Design the shaft of a small outrunner motor. It carries the rotor in two bearings and the propeller on its upper end. Heights run along the axis from the motor's mounting face.

- Bearings: bore 1.5 mm, from 0 to 2 and from 6.1 to 8.1 mm. The inner rings are 2.15 mm across, and the shields lie 0.1 mm deeper. The shaft slides in from above.
- Rotor: a 2 mm hole from 8.4 to 10.2 mm, pressed on from above.
- Propeller: grips a 1.5 mm diameter from 14.6 to 18.8 mm.
- Below: a 0.3 mm shim and a 0.3 mm E-clip for a 1.2 mm groove, leaving 0.1 mm of end play. The opening there is 2.5 mm deep.

Loads are 9.8 mN m, 2 N of pull and 58,000 rpm. Fitting a propeller pushes down with 80 N while the lower end is supported. Blades hit obstacles often. 8,000 a year.

Propeller strikes call for a hard shaft, and 58,000 rpm for a straight one. I use stainless steel 420: turned from 2.4 mm drawn wire, hardened, then ground in one setting on every diameter but the collar's.

The wire's own size remains as a collar from 8.1 to 8.4 mm. It stops the rotor when that is pressed on, and it stands on the upper bearing's inner ring. Above it the seat is 2.02 mm, 0.02 mm tight in the rotor. The journal is 1.49 mm, so it slides through both bearings. The top is 1.5 mm for the propeller.

The clip groove is 0.5 mm wide, wide enough for a sturdy tool, and its lower side sets the end play. The 80 N of fitting gives 80 / 1.13 = 71 MPa there. A sideways blow at the hub bends the shaft at the upper bearing, at about 1,400 × 0.325 / 9.6 = 47 N. The lower end stops at -1.7 mm, inside the opening.

The part in OpenSCAD (millimetres):

```openscad
// Shaft. The collar stands on the upper bearing, and the clip's groove lies under the lower one.
// Here z = 0 is the shaft's lower end, 1.7 mm below the motor's mounting face.

$fn = 96;

TUBE_TOP = 8.1;
SHAFT_D = 1.5;
SHAFT_L = 20.5;
SHAFT_Z = -1.7;
JOURNAL_D = SHAFT_D - 0.01;  // slides through the bearings
BELL_SEAT_D = 2.02;
COLLAR_D = 2.4;
SHIM_T = 0.3;
END_PLAY = 0.1;
CLIP_GROOVE_D = 1.2;
CLIP_T = 0.3;
CLIP_GROOVE_W = 0.5;  // 0.34 in the standard; wider here, for a sturdy grooving tool
RING_Z = 3.6;
RING_H = 4.6;
BELL_Z = RING_Z + RING_H;
BELL_RECESS = 0.2;
BELL_H = 2;
LEAD_IN = 0.15;
CLIP_GROOVE_TOP = CLIP_GROOVE_W - CLIP_T - END_PLAY - SHIM_T - SHAFT_Z;
JOURNAL_END = TUBE_TOP - SHAFT_Z;
COLLAR_END = BELL_Z + BELL_RECESS - SHAFT_Z;
BELL_SEAT_END = BELL_Z + BELL_H - SHAFT_Z;

module shaft() {
    rotate_extrude()
        polygon([
            [0, 0],
            [JOURNAL_D / 2 - LEAD_IN, 0],
            [JOURNAL_D / 2, LEAD_IN],
            // clip groove
            [JOURNAL_D / 2, CLIP_GROOVE_TOP - CLIP_GROOVE_W],
            [CLIP_GROOVE_D / 2, CLIP_GROOVE_TOP - CLIP_GROOVE_W],
            [CLIP_GROOVE_D / 2, CLIP_GROOVE_TOP],
            [JOURNAL_D / 2, CLIP_GROOVE_TOP],
            // collar
            [JOURNAL_D / 2, JOURNAL_END],
            [COLLAR_D / 2, JOURNAL_END],
            [COLLAR_D / 2, COLLAR_END],
            // bell seat
            [BELL_SEAT_D / 2, COLLAR_END],
            [BELL_SEAT_D / 2, BELL_SEAT_END],
            // upper end
            [SHAFT_D / 2, BELL_SEAT_END],
            [SHAFT_D / 2, SHAFT_L - LEAD_IN],
            [SHAFT_D / 2 - LEAD_IN, SHAFT_L],
            [0, SHAFT_L]
        ]);
}

shaft();
```
